When a sushi roll is folded, the outermost of three hinged slats must turn over by itself as its neighbour rises through 90°, and a part at each end of the slats steers it; that makes 1600 a year. Measured from the hinge between the fixed slat and its neighbour, a fixed 4 mm steel pin stands 9.58 mm toward the front at hinge height, and a like pin on the outer slat moves from 33 mm in front and 8 mm up to 5 mm behind and 20 mm up. Between the slat's end and the pins' heads there is 2.4 mm, the force is at most about 80 N when something blocks the slat, and everything is washed nightly and runs without grease.

The two end positions give the length. Flat, the pins are √(23.42² + 8²) = 24.75 mm apart; closed, √(14.58² + 20²) = 24.75 mm. A straight bar with two holes therefore steers the slat.

Acetal runs dry on steel pins and does not mind the sink, so no bushes are needed. At 2 mm thick the bar has 0.4 mm of side play in its 2.4 mm space. It is 9 mm wide with round ends.

Eighty newtons over the 9.8 mm² beside a hole is 8 MPa, and on the pin 80/(4 × 2) = 10 MPa, both low for acetal.

The outline is laser-cut from sheet. The holes are then drilled to 4.1 mm in a jig, because their size and spacing decide how squarely the slat closes.

The part in build123d (millimetres):

```python
"""Slat link, lying flat on XY with the fixed pin's hole at the origin.

SLAT_Y and SLAT_Z are measured from the machine's front and from the table; the hinge from which the brief measures is at y = 95, z = 163.
"""

import math
from functools import cache
from build123d import *

SHEET = 2


def polar(centre, radius, angle):
    return centre[0] + radius * math.cos(math.radians(angle)), centre[1] + radius * math.sin(math.radians(angle))


def bearing_of(a, b):
    return math.degrees(math.atan2(b[1] - a[1], b[0] - a[0]))


def contour(points):
    """A closed wire through corners (u, v) or (u, v, radius)."""
    spots, ends = [Vector(p[0], p[1]) for p in points], []
    for i, p in enumerate(points):
        at, r = spots[i], p[2] if len(p) > 2 else 0
        a, b = (spots[i - 1] - at).normalized(), (spots[(i + 1) % len(spots)] - at).normalized()
        if r:
            half = math.acos(max(-1, min(1, a.dot(b)))) / 2
            ends.append((at + a * (r / math.tan(half)), at + (a + b).normalized() * (r / math.sin(half) - r), at + b * (r / math.tan(half))))
        else:
            ends.append((at, None, at))
    edges = []
    for (start, middle, end), after in zip(ends, ends[1:] + ends[:1]):
        if middle is not None:
            edges.append(Edge.make_three_point_arc(start, middle, end))
        if (after[0] - end).length > 1e-6:
            edges.append(Edge.make_line(end, after[0]))
    return Wire(edges)


def plane_of(axis, at):
    """Sketch planes: across x (y, z), across y (x, z), across z (x, y)."""
    return {"x": Plane.YZ.offset(at), "y": Plane.XZ.offset(-at), "z": Plane.XY.offset(at)}[axis]


WAY = {"x": Vector(1, 0, 0), "y": Vector(0, 1, 0), "z": Vector(0, 0, 1)}


def prism(axis, shape, start, end):
    """Corners or a face, extruded along an axis."""
    face = Face(contour(shape)) if isinstance(shape, list) else shape
    return Solid.extrude(plane_of(axis, start) * face, WAY[axis] * (end - start))


def peg(at, way, d, length, d_end=None):
    base = Plane(origin=at, z_dir=way)
    return Solid.make_cone(d / 2, d_end / 2, length, base) if d_end else Solid.make_cylinder(d / 2, length, base)


def rods(axis, spots, d, start, end, d_end=None):
    """Cylinders or cones along an axis, one at each spot."""
    way = WAY[axis] * (1 if end > start else -1)
    return [peg(plane_of(axis, start).from_local_coords((u, v, 0)), way, d, abs(end - start), d_end) for u, v in spots]


def slot(a, b, width):
    turn, r = bearing_of(a, b), width / 2
    ring = [polar(a, r, turn + k) for k in (90, 180, 270)] + [polar(b, r, turn + k) for k in (270, 0, 90)]
    return Face(Wire([Edge.make_three_point_arc(*ring[:3]), Edge.make_line(ring[2], ring[3]), Edge.make_three_point_arc(*ring[3:]), Edge.make_line(ring[5], ring[0])]))


def cut(*tools):
    for tool in tools:
        add(tool, mode=Mode.SUBTRACT)


SLAT_Z = 163
SLAT_Y = (41, 67, 95, 122, 170)                 # front edge, three hinges, rear edge
LINK_TIP = (SLAT_Y[1] - 5, SLAT_Z + 8)
LINK_END = (SLAT_Y[2] + SLAT_Y[1] - LINK_TIP[0], 2 * SLAT_Z + SLAT_Y[2] - SLAT_Y[1] - LINK_TIP[1])  # the tip when the roll is closed
LINK_ROOT = ((LINK_END[0] ** 2 - LINK_TIP[0] ** 2 + (LINK_END[1] - SLAT_Z) ** 2 - (LINK_TIP[1] - SLAT_Z) ** 2) / (2 * (LINK_END[0] - LINK_TIP[0])), SLAT_Z)


def link(length, r, hole):
    with BuildPart() as bar:
        add(prism("z", slot((0, 0), (length, 0), 2 * r), 0, SHEET))
        cut(rods("z", [(0, 0), (length, 0)], hole, 0, SHEET))
    return bar.part


@cache
def make_slat_link():
    return link(math.dist(LINK_ROOT, LINK_TIP), 4.5, RUN_4)


RUN_4 = 4.1

result = make_slat_link()
```
